- Holds one servo on the flat back of a robot hand's forearm. The servo pulls the thumb's tendon.
- Datum: the back is y = 0. The servo's output face is x = 0, facing +x, and its axis is z = 0, with +z toward the hand.
- Servo case: x -23 to 0, z -9.5 to 24.5, 20 mm high. Its axis lies 11 to 14 mm off the back.
- Its rear face has holes for 2 mm tapping screws on 30 (z) x 16 mm and a plug 9.5 x 3.8 mm at z = 7.5, 7 mm outward of the axis.
- A 20 mm spool turns at x 2 to 16.5. Its tendon dives through the back's plane at about z = 6.
- Tendon pull: up to 88 N, toward +z and into the back.
- The back offers pilot holes for 2.9 mm tapping screws at (x, z) = (-31.2, 9.5) and (12.8, 16.5). A screw head, 3.8 mm across and 1.7 high, stands at (-3.2, 1.1).
- A cover begins at z = -10.5.
- Dry laboratory; 10 a year.

The 88 N pull drags the servo toward the hand, so I put a wall there rather than trust two 2 mm screws. The bracket is a corner tray: a 2 mm floor, a 3 mm wall behind the servo and a 2.4 mm end wall, 0.1 mm clear of the case. The two walls meet and brace each other.

The rear wall has two screw holes across a diagonal of the servo's pattern, and a slot for the plug.

With a 2 mm floor the axis stands 12 mm off the back, so the 20 mm spool would just graze the floor. The floor is therefore cut away beside the case up to z = 11, which also lets the tendon dive through. Beyond the spool a wing reaches out to the second mounting screw. A 4.6 mm hole clears the screw head below.

It is printed in PETG on its floor with the walls up, so the walls need no support.

The part in build123d (millimetres):

```python
"""Servo bracket, drawn where it sits in the hand: the brief's datum (x, y, z = 0) lies here at (18.2, 19, 102.5), and the axes point the same way."""

from functools import cache
from typing import NamedTuple
from build123d import *

LEAD_IN = 0.3
TAPPING_HOLE = 3.2
FLEXOR_EYE = (24, -2.5, 154)
SERVO_L, SERVO_W, SERVO_H, SERVO_OFFSET, SERVO_HOLES, SERVO_FACE = 34, 20, 23, 7.5, (30, 16), -7
HORN_H = 3
PLUG_Z = 7
PLUG_DEEP = 5.5
ROW_PITCH, ROW_1, COLUMN = 20.2, 95.6, 17.1
FRAME_FLOOR = 3
BACK_SERVO_Z, BRACKET_FLOOR, BRACKET_END, BRACKET_X, BRACKET_SCREWS = 102.5, 2, 2.5, (-17.5, 19.5, 35.5), ((-13, 112), (31, 119))
SPOOL_D = 20
LANES = {"Spool": 2.8, "Low spool": 5.7, "Mid spool": 8, "High spool": 9.5}   # height over the horn at which a tendon leaves its drum


class Drive(NamedTuple):
    row: int
    column: int      # -1 on the little finger's side
    way: int         # +1: the case lies on the thumb's side of its spool
    clock: float     # the spool's angle with the hand open
    spool: str       # its kind, which sets the tendon's lane
    liner_x: float


DRIVES = {
    "thumb O": Drive(0, 0, 1, 25, "High spool", 0),
    "little F": Drive(1, -1, 1, 22, "Mid spool", -28), "middle F": Drive(1, 1, 1, 45, "Mid spool", -0.8),
    "ring F": Drive(2, -1, -1, -5, "Low spool", -15), "index F": Drive(2, 1, -1, 48, "Low spool", 11.6),
    "little L": Drive(3, -1, 1, 45, "Low spool", -25), "middle L": Drive(3, 1, 1, 42, "Low spool", 2.4),
    "ring L": Drive(4, -1, -1, 15, "Spool", -12), "index L": Drive(4, 1, -1, 2, "Spool", 15),
}
SERVO_BACK = SERVO_FACE + SERVO_H
FRAME_BACK = SERVO_BACK + FRAME_FLOOR
CUT, LOW = Mode.SUBTRACT, (Align.CENTER, Align.CENTER, Align.MIN)
HERE = Location()


def point(frame, x=0, y=0, z=0):
    return (frame * Pos(x, y, z)).position


def way(frame, x=0, y=0, z=0):
    return (point(frame, x, y, z) - frame.position).normalized()


TO_PALM = Rot(90, 0, 0)


def spool_of(name):
    return DRIVES[name].spool if name in DRIVES else "Spool"


def servo_frame(name):
    """On the output axis in the case's face: z out of the face, x along the case."""
    if name not in DRIVES:
        return Location(Plane((FLEXOR_EYE[0] - HORN_H - LANES[spool_of(name)], FRAME_BACK + BRACKET_FLOOR + SERVO_W / 2, BACK_SERVO_Z), x_dir=(0, 0, 1), z_dir=(1, 0, 0)))
    d = DRIVES[name]
    return Pos(d.column * COLUMN - d.way * SERVO_OFFSET, SERVO_FACE, ROW_1 - d.row * ROW_PITCH) * TO_PALM * Rot(0, 0, 90 - 90 * d.way)


def plug_frame(name):
    """On the floor of the servo's socket that takes its lead."""
    return servo_frame(name) * Pos(SERVO_OFFSET, PLUG_Z * (-1 if name.startswith("thumb") else 1), PLUG_DEEP - SERVO_H)


def block(x, y, z, mode=Mode.ADD, at=HERE):
    """A box between limits."""
    with Locations(at * Pos(sum(x) / 2, sum(y) / 2, sum(z) / 2)):
        Box(abs(x[1] - x[0]), abs(y[1] - y[0]), abs(z[1] - z[0]), mode=mode)


def rod(a, b, d, mode=CUT, at=HERE):
    """A bore, or a round boss, from a to b."""
    a, b = point(at, *a), point(at, *b)
    with Locations(Plane(a, z_dir=b - a)):
        Cylinder(d / 2, (b - a).length, align=LOW, mode=mode)


def through(sketch, y0, y1, mode=Mode.ADD, at=HERE):
    """Extrudes a front profile (x, z) from y0 to y1."""
    extrude(at * Plane.XZ.offset(-y0).location * sketch, amount=y1 - y0, dir=way(at, y=1), mode=mode)


def case_screws(name):
    """Under the heads of its screws, in two of the four case holes, across a diagonal."""
    return [servo_frame(name) * Pos(SERVO_OFFSET + side * SERVO_HOLES[0] / 2, side * SERVO_HOLES[1] / 2, -SERVO_H - FRAME_FLOOR) * Rot(180, 0, 0) for side in (-1, 1)]


def servo_holes(name):
    """In the wall behind a servo: for its screws and its plug."""
    for seat in case_screws(name):
        rod((0, 0, 0), (0, 0, -FRAME_FLOOR - 0.1), 2.3, at=seat)
    block((-5.6, 5.6), (-2.6, 2.6), (-PLUG_DEEP - FRAME_FLOOR - 0.1, 0.1 - PLUG_DEEP), CUT, plug_frame(name))


@cache
def make_servo_bracket():
    """A corner tray for the tenth servo. Its end wall takes the tendon's pull.."""
    servo = servo_frame("thumb F")
    (x0, x1, x2), floor, top = BRACKET_X, FRAME_BACK + BRACKET_FLOOR, FRAME_BACK + BRACKET_FLOOR + SERVO_W
    wall, z0, z1 = servo.position.X - SERVO_H, *(point(servo, SERVO_OFFSET + side * SERVO_L / 2).Z for side in (-1, 1))
    wing = BACK_SERVO_Z + SPOOL_D / 2 + 1
    with BuildSketch() as plan:
        Polygon((x0, z0), (x1, z0), (x1, wing), (x2, wing), (x2, z1), (x1, z1), (x1, z1 + BRACKET_END), (wall - FRAME_FLOOR, z1 + BRACKET_END),
                (wall - FRAME_FLOOR, z1), (x0, z1), align=None)
        fillet(plan.vertices().filter_by(lambda v: v.X < x0 + 1 or v.X > x2 - 1), 3)
    with BuildPart() as p:
        through(plan.sketch, FRAME_BACK, floor)
        block((wall - FRAME_FLOOR, wall), (floor, top + 1), (z0 - 0.5, z1 + BRACKET_END))
        block((wall, servo.position.X), (floor, top + 1), (z1 + 0.1, z1 + BRACKET_END))
        chamfer(p.faces().sort_by(Axis.Y)[-1].edges(), 2 * LEAD_IN)
        servo_holes("thumb F")
        for x, z in BRACKET_SCREWS:
            rod((x, FRAME_BACK, z), (x, floor, z), TAPPING_HOLE)
        rod((0, 0, 0), (0, 0, BRACKET_FLOOR), 4.6, at=case_screws("thumb O")[1])   # over the head of a screw
    return p.part


result = make_servo_bracket()
```
